The electronics box of a pool robot has a flat, screwed cover, and we need the seal between the two. The groove is in the box's rim. It is 4.4 mm wide and 2.8 mm deep, and its centreline is a rectangle of 256.4 x 147.6 mm with corner radii of 6.8 mm. The cover is flat over the groove and closes hard onto the rim, held by sixteen screws just outside.

Outside is chlorinated water, up to 3 m deep, so 0.3 bar. The repair desk opens the box now and then and should be able to close it on the same seal. The line lays it in by hand. 30,000 a year.

With groove and cover given, the choice left is section and material. A round cord of 3.5 mm stands 0.7 mm above the 2.8 mm groove, so the closed cover squeezes it by a fifth. Its section is 9.6 mm² in a groove of 12.3 mm², 78 % full, which leaves room for the rubber to spread sideways. The hard stop of the cover sets the squeeze, whatever the screws' torque.

I use silicone because it takes little set and seals again after the box has been opened. The ring is moulded in one piece, about 796 mm round, so there is no glued joint to leak. It already has the groove's corners and lies in without being stretched. The mould's parting line is kept off the top and bottom of the cord, where it seals.

The model, in FreeCAD:

```python
"""Box gasket. A ring of round cord, which the cover squeezes by a fifth."""

import math
import FreeCAD as App
import Part
from FreeCAD import Vector

BOX_X = 127.4
BOX_Y = (19, 165)
GASKET_D = 3.5


def oblong(x0, x1, y0, y1, r):
    """A closed wire of lines and corner arcs."""
    m = r * (1 - math.sqrt(0.5))
    bends = [
        (Vector(x0, y0 + r, 0), Vector(x0 + m, y0 + m, 0), Vector(x0 + r, y0, 0)),
        (Vector(x1 - r, y0, 0), Vector(x1 - m, y0 + m, 0), Vector(x1, y0 + r, 0)),
        (Vector(x1, y1 - r, 0), Vector(x1 - m, y1 - m, 0), Vector(x1 - r, y1, 0)),
        (Vector(x0 + r, y1, 0), Vector(x0 + m, y1 - m, 0), Vector(x0, y1 - r, 0)),
    ]
    edges = []
    for bend, after in zip(bends, bends[1:] + bends[:1]):
        edges.append(Part.Arc(*bend).toShape())
        edges.append(Part.LineSegment(bend[-1], after[0]).toShape())
    return Part.Wire(edges)


def box_outline(grow=0):
    return oblong(-BOX_X - grow, BOX_X + grow, BOX_Y[0] - grow, BOX_Y[1] + grow, 6 + grow)


path = box_outline(0.8)
start = Vector(-BOX_X - 0.8, BOX_Y[0] + 6, 0)
profile = Part.Wire(Part.Circle(start, Vector(0, -1, 0), GASKET_D / 2).toShape())
gasket = path.makePipeShell([profile], True, False)

result = gasket
Part.show(result)
```
